A benchtop centrifuge of up to 1.5 kg stands on four of these, so 40,000 are needed a year.
- It holds the case's underside 8 mm above the bench.
- It fixes into a round hole in that underside: 7.6 mm at the mouth, narrowing by 1° a side, with a screw head 41 mm up that should be hidden. The underside is flat for 13 mm round the hole's axis.
- It carries about 4 N at rest, and must grip a smooth bench against sideways pushes on the keys.
- It goes in by hand, without glue, and stays in when the machine is lifted or dragged.
- The bench gets wiped with 70% ethanol.

Grip on a smooth bench and a fixing without glue both point to rubber, so this is one pressed piece of natural rubber.

The stem is 7.8 mm across, slightly larger than the hole, and 7.5 mm long. Two rings stand 0.4 mm proud of it, 8.6 mm across, with a long slope on the entering side and a short one on the other. They fold as the stem goes in and bite when it is pulled. The stem also plugs the hole and hides the screw.

Below, the foot widens to 20 mm against the case, well inside the flat area, and tapers to 18 at the bench. Its sole is hollowed by 2 mm, so it stands on a ring, and a slightly bulged middle can't make it rock. It is pressed on its side, with the mould parting through the rings, and a loose core forms the hollow.

The part in build123d (millimetres):

```python
"""Foot."""

from build123d import *

FOOT_H = 8
TOWER_BORE = 7.6


def turned(*points, blend=None):
    """A profile of (r, z) or (r, z, corner radius), revolved about z. With blend, a curve round that corner closes it."""
    with BuildPart() as part:
        with BuildSketch(Plane.XZ) as profile:
            with BuildLine():
                Polyline([p[:2] for p in points], close=not blend)
                if blend:
                    Bezier(points[-1], blend, points[0])
            make_face()
            for r, z, radius in (p for p in points if len(p) == 3):
                fillet(profile.vertices().sort_by_distance((r, z, 0))[0], radius)
        revolve(axis=Axis.Z)
    return part.part


r = TOWER_BORE / 2 + 0.1
barbs = [(r + out, FOOT_H + z + up) for z in (1.5, 4.5) for out, up in ((0, 0), (0.4, 0.2), (0.4, 0.8), (0, 2.2))]  # two rings on the stem, which plugs the hole in the case

result = turned((0, 2), (5, 2), (6, 0), (9, 0, 1.2), (10, FOOT_H), (r, FOOT_H), *barbs, (r - 0.7, FOOT_H + 7.5), (0, FOOT_H + 7.5))
```
